A flexible vacuum coupling needs a rigid pipe piece between its end flange and the ring that holds its thin bellows. Take the seat in the flange as zero: the flange's socket is 107 mm across and 6 mm deep, and the bore in front of it is 102 mm. The ring's seat lies at 22 mm, in a socket 107 mm across and 1.5 mm deep, on a web only 1 mm thick. In that web is a 101.5 mm hole, where the edge of a 0.2 mm bellows cuff is already welded and must not be melted again. Both neighbours are 304L, and both joints must be leak-tight and made from inside. Keep the outside under 115 mm for clamp claws and the bore over 90 mm. It bears 1 bar from outside and at most 1,030 N along its axis. Yearly need: 2,000.

Standard 108 × 3.2 mm tube in 304L already has nearly the right outside and a 101.6 mm bore, so only the ends need the lathe. Each is faced square, because the welds take no filler, and turned to a 106.8 mm spigot, 0.1 mm clear all round in its socket. The spigots are 6.3 and 3 mm long, more than the sockets' depth, so the end faces seat first.

Left at the tube's bore, the spigot's 2.6 mm wall would not melt evenly with a 1 mm web, and its weld would lie close to the cuff. The ring's end is therefore bored to 105.2 mm, leaving a 0.8 mm lip whose inner edge is 1.85 mm outside the web's hole. A 15° taper leads back to the tube's bore. A 0.15 mm lead chamfer leaves 0.65 mm at the lip's end, where 1,030 N gives only 1,030 / (π × 106 × 0.65) = 5 MPa.

The model, in OpenSCAD:

```openscad
// Stub. The flange's end lies at z = 0.

$fn = 360;

SOCKET_D = 107;  // in flange and weld ring; under the tube's low limit of 107.2, so that the spigots clean up
SOCKET_PLAY = 0.2;  // on the diameter
TUBE_D = 108;
TUBE_WALL = 3.2;
STUB_L = 22;
RING_SPIGOT_L = 3;
FLANGE_SPIGOT_L = 6.3;  // longer than the socket is deep, so that the end seats
SPIGOT_LEAD = 0.15;
WELD_LIP = 0.8;  // wall at the ring's end: it melts with the ring's web, and the bead stays clear of the cuff
LIP_TAPER = 15;  // degrees, from the lip to the tube's bore
SPIGOT_D = SOCKET_D - SOCKET_PLAY;
LIP_BORE = SPIGOT_D - 2 * WELD_LIP;
LIP_SLOPE = tan(LIP_TAPER);
TUBE_BORE = TUBE_D - 2 * TUBE_WALL;
LIP_L = (LIP_BORE - TUBE_BORE) / 2 / LIP_SLOPE;

rotate_extrude()
    polygon([
        [TUBE_BORE / 2, 0],
        // spigot, turned true for its socket
        [SPIGOT_D / 2 - SPIGOT_LEAD, 0],
        [SPIGOT_D / 2, SPIGOT_LEAD],
        [SPIGOT_D / 2, FLANGE_SPIGOT_L],
        [TUBE_D / 2, FLANGE_SPIGOT_L],
        [TUBE_D / 2, STUB_L - RING_SPIGOT_L],
        [SPIGOT_D / 2, STUB_L - RING_SPIGOT_L],
        [SPIGOT_D / 2, STUB_L - SPIGOT_LEAD],
        [SPIGOT_D / 2 - SPIGOT_LEAD, STUB_L],
        // weld lip
        [LIP_BORE / 2, STUB_L],
        [TUBE_BORE / 2, STUB_L - LIP_L]
    ]);
```
